This frame holds both wheel drives and the tongue drive of a toy snake, under a cover that meets it at z 21.4 (x from the snout, y from the middle, z from the floor, mm; 200,000 a year). Two 6 x 12 motors lie at y ±6.2, z 21.4 from x 28.4, with 0.8 shafts that end at x 18.4 and push forward with 1.3 N at stall; 1.5 steel shafts cross at x 28.5, z 11 (two half-axles, turning, 10.4 mN m each), x 22.96, z 14.2 (fixed) and x 16.03, z 18.2 (fixed, right side only), with gears between y 1.5 and 9.2, and the tongue's 2.6 wide yoke slides between x 11 and 21. It stands in four 4 mm sockets, 0.8 deep, with rims at x 8.3, y ±6.7, z 20.2 and x 45, y ±11.5, z 11, and a 1.7 screw comes up through each. It lets a lamp with a 3.8 flange pass at x 13.3, y -5.5, takes a 1.7 x 10 screw from above at x 26, y 0, whose head seats at z 26.8, and stays inside the wheel hubs at y ±10.8 and above a 15 wide cell (y ±7.5) that may swell to z 13.8 behind x 34.4.

All shafts and motors sit in one piece, so the gears' centre distances come from one mould and not from assembly. PA6 runs well against steel pins and needs no bearing bushes.

Two side plates, 1.1 mm thick at their lower edge and, with the draft, 1.4 mm at the cover, reach y 10.56 beside the hubs and leave 0.24 mm to them. A 2.5 mm middle wall carries the inner ends of both half-axles. The turning axles have 1.6 mm holes; the fixed pins are pressed into 1.44 mm holes. The walls lie in the core half of the mould, and two slides carry the pins that form these holes.

The motors lie in half-round seats of 5.96 mm, slightly under the can, so the cover can clamp them. In front of each shaft stands a post 1.8 mm wide and 1 mm thick, with 0.05 mm of play. At 1.3 N its shear stress is below 1 MPa.

Two ribs end at z 13.8 and keep the cell down. Four spigots fill the sockets, and two pegs locate the cover.

The part in CadQuery (millimetres):

```python
"""Gearbox frame."""

import math
import cadquery as cq

DRAFT = 0.7
PIN_GRIP = 0.06
SPIGOT = 0.8  # a boss or an ear reaches this far into the boss under it
LONG_SCREW = 10
TIP_ROOM = 0.7
PILOT_D = 1.35
CLEAR_D = 1.9
BOSS_D = 3.8
PIN_D, PIN_HOLE_D = 1.5, 1.6  # steel pins and their running holes
TIGHT_D = PIN_D - PIN_GRIP
FRONT_SCREWS = [(8.3, -6.7), (8.3, 6.7)]
REAR_SCREWS = [(45, -11.5), (45, 11.5)]
LAMP_AT = (13.3, -5.5)
WHEEL_X = 28.5
WHEEL_D = 22
MODULE = 0.4
AXLE_TEETH, PINION_TEETH, WORM_WHEEL_TEETH, TONGUE_TEETH = 20, 12, 24, 28
TRAIN_ANGLE = 30  # the line of the three shafts rises toward the snout
WORM_PITCH_D = 4.8
WORM_FROM = 20.2
WORM_Y = 6.2
WORM_HUB_D = 2.4
NOSE_BEARING_D, THRUST_POST, THRUST_PLAY = 1, (1, 1.8, 0.9), 0.05  # the shaft runs on through the worm into a bearing, and its round end bears on a post
MOTOR_D = 6
MOTOR_L = 12
MOTOR_X = 28.4
MOTOR_SHAFT_L = 10
MOTOR_SEAT_D = 5.96
GEAR_Y = 1.5
AXLE_GEAR_W = 3
BOX_Y, MIDDLE_WALL, MIDDLE_X, BOX_PLATE, CRADLE_WALL = (9.4, 10.5), 2.5, (21.3, 30.6), 1.2, 1.1
BOX_NOSE = [(2.8, 2.9), (5.2, 5.5), (7, 8.6), (12, 10.6)]  # plan of the plates' front
BOX_SIDE = [(14, 15.9), (17.4, 15.9), (21, 11.6), (26, 8.8), (31, 8.8), (35, 11), (42.7, 11)]  # lower edge of the walls
THRUST_RIB, END_PLAY = (30.2, 31.2, 10), 0.2  # x from, x to, lower end: it keeps the axle gear in its track
TONGUE_BLOCK = (14.3, 17.4, 5.7)  # x from, x to, inner face
TONGUE_BAY, WORM_BAY, LAMP_WINDOW_D, WIRE_GAP = (9.7, -1.55, 3.45), (19.9, 27.3), 4.3, (31.5, 4.2)
REAR_EAR_Z = 11
COVER_PEGS = [(12.4, 7.6), (15.9, -8.7)]
COVER_PEG_D = 1.5
AXLE = (WHEEL_X, WHEEL_D / 2)
TRAIN_WAY = (-math.cos(math.radians(TRAIN_ANGLE)), math.sin(math.radians(TRAIN_ANGLE)))
IDLER = tuple(a + w * MODULE * (AXLE_TEETH + PINION_TEETH) / 2 for a, w in zip(AXLE, TRAIN_WAY))
CRANK = tuple(a + w * MODULE * (TONGUE_TEETH + PINION_TEETH) / 2 for a, w in zip(IDLER, TRAIN_WAY))
DECK = IDLER[1] + (MODULE * WORM_WHEEL_TEETH + WORM_PITCH_D) / 2  # motor axes and the gearbox's joint face
SHAFT_END = MOTOR_X - MOTOR_SHAFT_L
BOARD_T = 0.8
BOARD_Z = 26
BOARD_SCREW_AT = (26, 0)
BOARD_BOSS_L = 4.4
CELL = (17, 15, 6.5)
CELL_PAD = 6
TAPE = (11, 8, 0.6)
CELL_SWELL = 0.7
CELL_RIB = (35.5, 40.5, 4.9, 6.1)
CELL_TOP = CELL_PAD + TAPE[2] + CELL[2]
BOARD_FACE = BOARD_Z + BOARD_T
SLOPE = math.tan(math.radians(DRAFT))
FAR = 30  # beyond the frame's sides


def pillars(points, d, tip, root):
    """Drafted round posts or holes along z, d across at the tip and wider at the root."""
    length = abs(root - tip)
    post = cq.Solid.makeCone(
        d / 2 + SLOPE * length, d / 2, length, cq.Vector(0, 0, 0), cq.Vector(0, 0, math.copysign(1, tip - root))
    )
    return cq.Workplane("XY", origin=(0, 0, root)).pushPoints(points).eachpoint(lambda at: post.moved(at), True)


def block(x0, x1, y0, y1, tip, root):
    """A drafted rib or pocket along z, of these sizes at the tip and wider at the root."""
    wide, deep = abs(x1 - x0), abs(y1 - y0)
    more = SLOPE * abs(root - tip)
    return (
        cq.Workplane("XY", origin=((x0 + x1) / 2, (y0 + y1) / 2, tip))
        .rect(wide, deep)
        .workplane(offset=root - tip)
        .rect(wide + 2 * more, deep + 2 * more)
        .loft(ruled=True)
    )


FRONT_EAR = (DECK - BOX_PLATE, DECK + BOX_PLATE)  # frame and cover lie between the front bosses
REAR_EAR = (REAR_EAR_Z, REAR_EAR_Z + 2 * BOX_PLATE)
EAR_SEATS = [(FRONT_SCREWS, FRONT_EAR[0] - SPIGOT), (REAR_SCREWS, REAR_EAR[0] - SPIGOT)]  # the frame's four spigots stand in the jaw's bosses


def motor_rounds(profile):
    """A half profile (x, radius), turned about both motor axes."""
    rounds = cq.Workplane("XY")
    for y in (-WORM_Y, WORM_Y):
        rounds = rounds.union(
            cq.Workplane(cq.Plane(origin=(0, y, DECK), xDir=(1, 0, 0), normal=(0, -1, 1)))
            .polyline([(profile[0][0], 0), (profile[-1][0], 0), *profile[::-1]])
            .close()
            .revolve(360, (0, 0, 0), (1, 0, 0))
        )
    return rounds


BOARD_PILOT_END = BOARD_FACE - LONG_SCREW - TIP_ROOM
MOTOR_END = MOTOR_X + MOTOR_L
BOX_END = MOTOR_END + 0.1 + CRADLE_WALL
CRADLE = [(MOTOR_X - 0.1 - CRADLE_WALL, 1), (MOTOR_X - CRADLE_WALL, MOTOR_D / 2 + CRADLE_WALL), (BOX_END - 0.1, MOTOR_D / 2 + CRADLE_WALL), (BOX_END, 1)]
MOTOR_SEAT = [(MOTOR_X - 2, WORM_HUB_D / 2 + 0.3), (MOTOR_X - 0.1, WORM_HUB_D / 2 + 0.3), (MOTOR_X - 0.06, MOTOR_SEAT_D / 2),
              (MOTOR_END + 0.1, MOTOR_SEAT_D / 2), (MOTOR_END + 0.14, 2), (BOX_END + 2, 2)]
THRUST_FACE = SHAFT_END - THRUST_PLAY
NOSE_BEARING = [(THRUST_FACE, NOSE_BEARING_D / 2), (WORM_FROM, NOSE_BEARING_D / 2)]


def thrust_posts():
    """On the frame, at the ends of the motors' shafts."""
    thick, wide, high = THRUST_POST
    return (
        cq.Workplane("XY", origin=(0, 0, DECK))
        .pushPoints([(THRUST_FACE - thick / 2, y) for y in (-WORM_Y, WORM_Y)])
        .box(thick, wide, high, centered=(True, True, False))
    )


def box_plate(side, rear):
    """The flat joint flange of frame or cover, with its holes for the front screws and the lamp."""
    deck = cq.Workplane("XY", origin=(0, 0, DECK))
    half = [*BOX_NOSE, (rear, BOX_NOSE[-1][1])]
    thick = side * BOX_PLATE
    return (
        deck.polyline([*[(x, -y) for x, y in half], *half[::-1]]).close().extrude(thick)
        .union(deck.pushPoints(FRONT_SCREWS).circle(BOSS_D / 2 + 0.3).extrude(thick))
        .cut(deck.pushPoints(FRONT_SCREWS).circle(CLEAR_D / 2).extrude(thick))
        .cut(deck.pushPoints([LAMP_AT]).circle(LAMP_WINDOW_D / 2).extrude(thick))
    )


def rear_ears():
    base = cq.Workplane("XY", origin=(0, 0, REAR_EAR[0]))
    ears = base.pushPoints(REAR_SCREWS).circle(BOSS_D / 2 + 0.3).extrude(2 * BOX_PLATE)
    for x, y in REAR_SCREWS:
        s = math.copysign(1, y)
        wall, inner, outer = BOX_SIDE[-1][0], s * (BOX_Y[0] + 0.05), s * (BOX_Y[1] - 0.05)
        ears = ears.union(
            base.polyline([(wall - 1, inner), (x, inner), (x, y + s), (wall, outer), (wall - 1, outer)])
            .close()
            .extrude(2 * BOX_PLATE)
        )
    return ears


def pin_holes():
    """Cross holes (x, z, diameter, from y, to y): running for the half axles, tight for the fixed pins."""
    return [(*AXLE, PIN_HOLE_D, -FAR, FAR), (*IDLER, TIGHT_D, -FAR, FAR), (*CRANK, TIGHT_D, TONGUE_BLOCK[2] - 1, FAR)]


def cross_pin(x, z, d, y0, y1):
    return cq.Solid.makeCylinder(d / 2, y1 - y0, cq.Vector(x, y0, z), cq.Vector(0, 1, 0))


def frame_undrilled():
    low = BOX_SIDE[3][1] - 1
    deck = cq.Workplane("XY", origin=(0, 0, DECK))
    frame = block(*MIDDLE_X, -MIDDLE_WALL / 2, MIDDLE_WALL / 2, low, DECK)
    for s in (1, -1):
        frame = frame.union(block(TONGUE_BLOCK[0], BOX_SIDE[-1][0] + 1, s * BOX_Y[0], s * BOX_Y[1], low, DECK))
        frame = frame.union(block(*THRUST_RIB[:2], s * (GEAR_Y + AXLE_GEAR_W + END_PLAY), s * (BOX_Y[0] + 0.5), THRUST_RIB[2], DECK - MOTOR_D / 2))
    frame = frame.union(block(*TONGUE_BLOCK, BOX_Y[0] + 0.5, BOX_SIDE[0][1], DECK))
    frame = frame.intersect(
        cq.Workplane("XZ")
        .polyline([*BOX_SIDE, (BOX_END - 0.3, DECK), (BOX_SIDE[0][0], DECK)])
        .close()
        .extrude(FAR, both=True)
    )
    frame = (
        frame.union(box_plate(-1, WORM_BAY[0]))
        .cut(block(TONGUE_BAY[0], MIDDLE_X[0] - 1, *TONGUE_BAY[1:], DECK - 2, DECK + 1))
        .union(block(BOARD_SCREW_AT[0] - 1, WIRE_GAP[0], -3, 3, DECK - BOX_PLATE, DECK))
        .union(pillars([BOARD_SCREW_AT], BOSS_D, DECK - BOARD_BOSS_L, DECK))
        .union(motor_rounds(CRADLE))
    )
    for s in (1, -1):
        frame = frame.union(block(*CELL_RIB[:2], s * CELL_RIB[2], s * CELL_RIB[3], CELL_TOP + CELL_SWELL, DECK - MOTOR_D / 2))
    frame = (
        frame.cut(deck.box(4 * FAR, 4 * FAR, FAR, centered=(True, True, False)))
        .cut(motor_rounds(MOTOR_SEAT))
        .cut(motor_rounds(NOSE_BEARING))
        .union(thrust_posts())
        .union(rear_ears())
    )
    for points, seat in EAR_SEATS:
        spigots = cq.Workplane("XY", origin=(0, 0, seat)).pushPoints(points)
        frame = frame.union(spigots.circle(BOSS_D / 2).extrude(SPIGOT).faces("<Z").edges().chamfer(0.3))
    for points, seat in EAR_SEATS:
        frame = frame.cut(cq.Workplane("XY", origin=(0, 0, seat)).pushPoints(points).circle(CLEAR_D / 2).extrude(8))
    return (
        frame.union(deck.pushPoints(COVER_PEGS).circle(COVER_PEG_D / 2).extrude(BOX_PLATE))
        .cut(pillars([BOARD_SCREW_AT], PILOT_D - 0.05, BOARD_PILOT_END, DECK + 1))
    )


frame = frame_undrilled()
for hole in pin_holes():
    frame = frame.cut(cq.Workplane(obj=cross_pin(*hole)))

result = frame
```
